All cables and air lines enter a robot's base through this cover, which closes a back face 120 mm wide and 165 mm high with an opening 90 x 134 mm, whose middle is 82 mm above the table. In y from the middle and z above the table, it screws to M4 threads at (±43, 7), (±50, 82) and (±43, 154.5), and carries an inner bracket by two M4 at (-22, 28) and (-22, 112), whose socket puts the power cable at (15, 81). It must also take that cable's M25 gland and a second one for signals, both with nuts 32 mm across flats; a 15-pole D-sub socket; two M14 and one M12 air unions, the larger with 17 mm nuts; and three separate earth connections that nobody can undo from outside. Users tug at these plugs in a dry factory, and 3,000 plates a year are needed.

Laser cutting suits a flat plate with this many different openings. It is 2 mm DC01: stiff enough for tugged plugs, and conductive, so it can serve as the earthing point. Paint covers it except at the earth points.

At 118 x 161.5 mm it stays just inside the back face. The power gland's place is given, and the signal gland goes 41 mm below it. Their nuts are 37 mm across corners, so 4 mm is left between them. The air unions sit together in an upper corner, the larger two 23 mm apart, with the D-sub socket beside them. All of them fall within the opening, where their nuts have room.

Three 4 mm holes take self-clinching studs, one for each earth wire. A stud pressed into the sheet shows only a plain head outside, so it can't be unscrewed there. The round holes for glands and unions are 0.3 mm over their threads.

CAD program (build123d, mm):

```python
"""Connector plate. Its x and y are the brief's y and z. The outer face lies on z = 0 and +z points into the base, so that x runs to the left as seen from outside."""

from build123d import *

CLEAR = {3: 3.4, 4: 4.5, 5: 5.5, 8: 9, 10: 11}
SHEET = 2
REAR_PLATE_W, REAR_PLATE_Z = 118, (1.5, 163)
REAR_SCREWS = [(way * y, z) for way in (-1, 1) for y, z in ((43, 7), (50, 82), (43, 154.5))]
POWER_GLAND = (15, 81)
SIGNAL_GLAND = (15, 40)
GLAND_THREAD = 25
REAR_AIR_BLUE, REAR_AIR_WHITE, REAR_AIR_SMALL = (33, 138), (33, 115), (11, 138)
REAR_SOCKET, REAR_BRACKET = (-22, 136), (-8, 70)
EARTH_STUDS = [(37, 23), (-37, 23), (-37, 120)]
AIR_THREAD = {4: 12, 6: 14}
DSUB_POSTS = 33.3
DSUB_CUTOUT = (30.5, 13)
HOLDER_SCREW = (42, 14)
CUT = Mode.SUBTRACT


def rounded(points, radius, plane=Plane.XY):
    """A polygon with round corners, on a plane."""
    face = Face(Wire.make_polygon(points))
    if face.normal_at().Z < 0:
        face = Face(Wire.make_polygon(points[::-1]))
    return plane * face.fillet_2d(radius, face.vertices())


def oblong(xs, ys, radius, plane=Plane.XY):
    return rounded([(xs[0], ys[0]), (xs[1], ys[0]), (xs[1], ys[1]), (xs[0], ys[1])], radius, plane)


HOLDER_FEET = [(HOLDER_SCREW[1], way * HOLDER_SCREW[0]) for way in (-1, 1)]
REAR_HOLDER_SCREWS = [(REAR_BRACKET[0] - x, REAR_BRACKET[1] + y) for x, y in HOLDER_FEET]


def holes_in(places, d):
    with Locations(*places):
        Circle(d / 2, mode=CUT)


def dsub_cutout(place):
    with Locations(place):
        RectangleRounded(*DSUB_CUTOUT, 2, mode=CUT)
        SlotCenterToCenter(DSUB_POSTS, 3.2, mode=CUT)


with BuildPart() as plate:
    with BuildSketch():
        add(oblong((-REAR_PLATE_W / 2, REAR_PLATE_W / 2), REAR_PLATE_Z, 3))
        holes_in(REAR_SCREWS + REAR_HOLDER_SCREWS, CLEAR[4])
        holes_in([POWER_GLAND, SIGNAL_GLAND], GLAND_THREAD + 0.3)
        holes_in([REAR_AIR_BLUE, REAR_AIR_WHITE], AIR_THREAD[6] + 0.3)
        holes_in([REAR_AIR_SMALL], AIR_THREAD[4] + 0.3)
        dsub_cutout(REAR_SOCKET)
        holes_in(EARTH_STUDS, 4)
    extrude(amount=SHEET)

result = plate.part
```
